This panel closes the left side of a canopy that houses a fan filter unit.

- Datum: y = 0 at the rear face of the front post, positive to the rear; z = 0 at the underside of the lower rail; x = 0 at the rails' centre line, positive outward.
- Post edge: upright to z = 216, then sloping to y = 278, z = 603.5, then upright again. That corner has a 30 mm radius.
- Rails: 40 mm wide. The upper rail's top is at z = 733.5.
- Threads, M5: under the lower rail at y = 48 and 188; on the upper rail at y = 328 and 448.
- The post's outer face is at x = 60. The roof sheet on the upper rail ends at x = -18.
- A sponge strip starts at y = 490. It lies from x = 23 to 43.
- Load: wiping and leaning hands only. Indoor air, disinfectant.
- Earth: the fan filter unit runs on 230 V, and the panel is earthed by its screws.
- Quantity: 60 a year.

A cover with no load but hands can be thin sheet, so I take 1.5 mm DC01, laser-cut, folded and powder-coated. The screws earth the panel, so a round seat of 9 mm diameter under each head is masked for coating and stays bare. The 9.5 mm head of an M5 button screw covers it, so no bare steel meets the disinfectant.

The blank follows the post with a gap of about 1 mm, including the slope and its 30 mm corner. It ends at y = 490, where the sponge strip starts. Its outer face stands at x = 59, 1 mm behind the post, so a small error does not leave an edge standing proud.

Two flanges do the fixing. One folds over the upper rail and one under the lower rail, so all four M5 screws are off the visible face. Each flange is 75 mm deep and ends at x = -16, which leaves 2 mm to the roof sheet. The holes are 5.5 mm.

The flanges also stiffen the top and bottom edges. The upper one runs only behind the post's corner, where the panel reaches the roof.

The strip lies 14.5 mm further in than the sheet, so a plain rear edge would leave a gap of that width open. It would also be weak: 100 N from a hand at mid-height would bow it by about 18 mm, if 200 mm of sheet carries it and both ends are held fast. So a 30 mm return folds inward at y = 490. It ends at x = 29, which is 9 mm clear of the rails, and meets the strip over 14 mm of its width. It keeps the bow under 1 mm, even if its ends can tilt. For the folding, the return and the flanges each stop 6 mm short of the rear corners.

The height over the rails is 733.5 mm. Flanges just that far apart would leave no play for the coating, or for a welded frame that may be 3 mm high or low. So the upper flange is folded 4 mm higher, for 737.5 mm inside, and packed with shim washers at its two screws. The packing is 4 mm, 1 mm on a frame that is 3 mm high, and 7 mm on one that is 3 mm low, so these two screws are M5 x 16: with 1.5 mm of sheet, that still leaves 7.5 mm for the thread.

CAD program (CadQuery, mm):

```python
"""Left hood side.

Drawn flat as the right one, in the cabinet's measures, with the outer face on z = 0, and mirrored at the end.
From the brief's datum: x here is y - 228, y here is z + 1566.5, and z here is x - 59. The mirror turns x into 228 - y.
"""

import cadquery as cq

CLEAR = {2: 2.4, 2.5: 2.9, 3: 3.4, 4: 4.5, 5: 5.5, 6: 6.6, 8: 9, 10: 11}

HALF = 700
SHEET = 1.5
POST_BACK = -228
CHEEK_BACK = 50
SEAM = 1782
CHEEK_TIP = 2170
HOOD_EDGE = 1565
HOOD_BACK = 262
HOOD_RETURN = 30  # meets the sponge strip, and stiffens the rear edge
TUBE = 40
FRAME_X = 640
FRAME_IN = FRAME_X - TUBE / 2
TOP_Z = 2280
ROOF_Z = TOP_Z + TUBE / 2
HOOD_PACKING = 4  # shim washers under the upper flange: 1 to 7, to suit the welded frame


def flange(side, at, span, depth, t):
    """A flange folded down from a sheet that lies under z = 0: its outer face stands at that x or y, on side "+x", "-x", "+y" or "-y"."""
    way = int(side[0] + "1")
    start, end = span
    if side[1] == "x":
        plane = cq.Workplane("XZ", origin=(0, end, 0))
    else:
        plane = cq.Workplane("YZ", origin=(start, 0, 0))
    return (
        plane.moveTo(at - way * 3 * t, 0)
        .lineTo(at - way * 2 * t, 0)
        .tangentArcPoint((at, -2 * t), relative=False)
        .lineTo(at, -depth)
        .lineTo(at - way * t, -depth)
        .lineTo(at - way * t, -2 * t)
        .tangentArcPoint((at - way * 2 * t, -t), relative=False)
        .lineTo(at - way * 3 * t, -t)
        .close()
        .extrude(end - start)
    )


def holes_for(y, xs, size, depth=4):
    """Clearance holes for the frame's screws, through the flange at y."""
    return (
        cq.Workplane("XZ", origin=(0, y, FRAME_X - (HALF - 1)))
        .pushPoints([(x, 0) for x in xs])
        .circle(CLEAR[size] / 2)
        .extrude(depth, both=True)
    )


edge, reach, head = POST_BACK + 1, HALF - 1 - FRAME_IN - 4, ROOF_Z + HOOD_PACKING + SHEET
back, z0, z1 = HOOD_BACK - 3, HOOD_EDGE + 3, head - 3
cheek = (CHEEK_BACK + 1, CHEEK_TIP - 0.5)

hood = (
    cq.Workplane("XY")
    .polyline([(edge, z0), (back, z0), (back, z1), (CHEEK_BACK + 1, z1), cheek, (edge, SEAM)])
    .close()
    .extrude(-SHEET)
    .edges(cq.selectors.NearestToPointSelector((*cheek, -SHEET / 2)))
    .fillet(30)
    .union(flange("-y", HOOD_EDGE, (edge, back - 3), reach, SHEET))
    .union(flange("+y", head, (CHEEK_BACK + 1, back - 3), reach, SHEET))
    .union(flange("+x", HOOD_BACK, (z0 + 3, z1 - 3), HOOD_RETURN, SHEET))  # between open corners
    .cut(holes_for(head, (100, 220), 5))
    .cut(holes_for(HOOD_EDGE, (-180, -40), 5))
)

result = hood.mirror("YZ")
```
